A glue valve must come off its moving head for cleaning and return with its nozzle in the same place, and this bracket joins the two. With the nozzle's tip as datum, the valve's rear face is 17 mm behind the axis, 22 mm wide and 70 to 109 mm up, with M4 threads on its centreline at 80 and 102 mm; a cap and a stroke screw stand above it. The head's flat face is 37 mm behind the axis, with M5 threads 10 mm either side at 124 mm up, and two 4 mm dowels that stand out 4 mm, both 11 mm to the right, at 72 and 135 mm. The nozzle may be pushed with 175 N from any side; 200 brackets a year.

The 20 mm between valve and head is split in two: a plate 36 mm wide and 10 mm thick against the head, and a boss 22 mm wide against the valve. I mill both from one block of 6061, which keeps the two faces parallel.

The plate rises to 141 mm, above the valve, so both M5 screws can be reached from the front with the valve in place. The valve's own M4 screws go in from behind, with their heads sunk 9.5 mm.

One dowel enters a round hole of 4.02 mm. The other enters a slot as wide and 5 mm long that points at the first, so a small error in their distance can't jam the bracket. A sideways push of 175 N at the nozzle loads the lower dowel with 175 × 135 / 63 = 375 N and the upper one with 200 N, so the M5 screws needn't hold the position by friction. A pull to the front puts about 730 N on each of them.

The joint between bracket and valve has two dowels of its own, because its M4 screws alone wouldn't keep the nozzle's place. The same sideways push would ask for 175 × 102 / 22 = 811 N of friction at the lower M4 screw, which gives about 450 N at 3 kN of preload and a friction of 0.15. The valve would then turn within the 4.5 mm holes, and the nozzle would shift by up to 2 mm. So the boss has reamed seats for two pressed-in 4 mm dowels that stand out 4 mm: one 6 mm to the left at 74 mm up, the other 6 mm to the right at 105 mm. They lie 33.2 mm apart, and the push loads the upper one with 175 × 74 / 33.2 = 390 N and the lower one with about 560 N, which is 35 MPa on the wall of its hole.

I ask the valve's designer for a 4.02 mm hole in the valve's rear face for the lower dowel and a slot as wide and 5 mm long, pointing at that hole, for the upper one, both 5 mm deep. Without them the valve can't seat on the boss.

The model, in OpenSCAD:

```openscad
// Valve bracket.

$fn = 96;
eps = 0.01;

NY = [90, 0, 0];  // turns that point a tool's z along -y and +y
PY = [-90, 0, 0];

function grid(xs, ys) = [for (x = xs, y = ys) [x, y]];
function both(size, middle = 0) = [middle - size, middle + size];

CLEAR_4 = 4.5;
CLEAR_5 = 5.5;
DOWEL = [4, 10];
DOWEL_IN = 6;
// reamed so much under for the press, and over for the slip
DOWEL_OUT = DOWEL[1] - DOWEL_IN;
DOWEL_FIT = 0.02;
DOWEL_ROOM = 1;
DOWEL_SLOT = [5, DOWEL[0] + DOWEL_FIT, DOWEL_OUT + DOWEL_ROOM];  // length, width and depth
MOUNT_T = 6;
WEB_Y = 341;
CARRIAGE_TOP = 81;
HEAD_Y = WEB_Y - CARRIAGE_TOP - MOUNT_T;
SLIDE_TOP = 52;
HEAD_PLATE_T = 8;
VALVE_Y = 157;
VALVE_W = 22;
VALVE_BACK = 17;
CYLINDER_Z = 70;
CAP_Z = 109;
VALVE_SCREW_ZS = [80, 102];
BRACKET_W = 36;
BRACKET_T = 10;
BRACKET_Z = [65, 141];
BRACKET_BOLTS = grid(both(10), [124]);
BRACKET_DOWELS = grid([11], [72, 135]);  // the valve goes back to the same tool point after cleaning
VALVE_DOWELS = [[-6, 74], [6, 105]];  // keep the valve from turning within its screws' clearance
BRACKET_BACK = HEAD_Y - SLIDE_TOP - HEAD_PLATE_T - VALVE_Y;

// A box between the given pairs of coordinates.
module block(x, y, z) {
    translate([x[0], y[0], z[0]])
        cube([x[1] - x[0], y[1] - y[0], z[1] - z[0]]);
}

module rods(points, way, d, length) {
    for (p = points)
        translate(p) rotate(way) translate([0, 0, -eps])
            cylinder(d = d, h = length + eps);
}

// Holes from the points along way; bore is a counterbore's diameter and depth.
module holes(points, way, d, depth, bore = undef) {
    rods(points, way, d, depth);
    if (!is_undef(bore))
        rods(points, way, bore[0], bore[1]);
}

// Reamed holes into which dowels are pressed.
module dowel_seats(points, way, depth = DOWEL_IN + DOWEL_ROOM, dowel = DOWEL) {
    holes(points, way, dowel[0] - DOWEL_FIT, depth);
}

// Reamed holes that slip over dowels.
module dowel_holes(points, way, depth = DOWEL_OUT + DOWEL_ROOM, dowel = DOWEL) {
    holes(points, way, dowel[0] + DOWEL_FIT, depth);
}

// Takes the second dowel of a pair: close across, and free along the line to the first.
module dowel_slot(point, way) {
    length = DOWEL_SLOT[0];
    width = DOWEL_SLOT[1];
    depth = DOWEL_SLOT[2];
    translate(point) rotate(way) translate([0, 0, -eps])
        linear_extrude(depth + eps)
            hull()
                for (y = both((length - width) / 2))
                    translate([0, y]) circle(d = width);
}

face = BRACKET_BACK - BRACKET_T;
lower = [BRACKET_DOWELS[0][0], BRACKET_BACK, BRACKET_DOWELS[0][1]];
upper = [BRACKET_DOWELS[1][0], BRACKET_BACK, BRACKET_DOWELS[1][1]];

module bracket() {
    difference() {
        union() {
            block(both(BRACKET_W / 2), [face, BRACKET_BACK], BRACKET_Z);
            block(both(VALVE_W / 2), [VALVE_BACK, face + eps], [CYLINDER_Z, CAP_Z]);
        }
        holes([for (p = BRACKET_BOLTS) [p[0], BRACKET_BACK, p[1]]], NY, CLEAR_5, BRACKET_T + eps);
        dowel_holes([lower], NY);
        dowel_slot(upper, NY);
        dowel_seats([for (p = VALVE_DOWELS) [p[0], VALVE_BACK, p[1]]], PY);
        holes([for (z = VALVE_SCREW_ZS) [0, BRACKET_BACK, z]], NY, CLEAR_4,
              BRACKET_BACK - VALVE_BACK + eps, bore = [7.5, 9.5]);
    }
}

bracket();
```
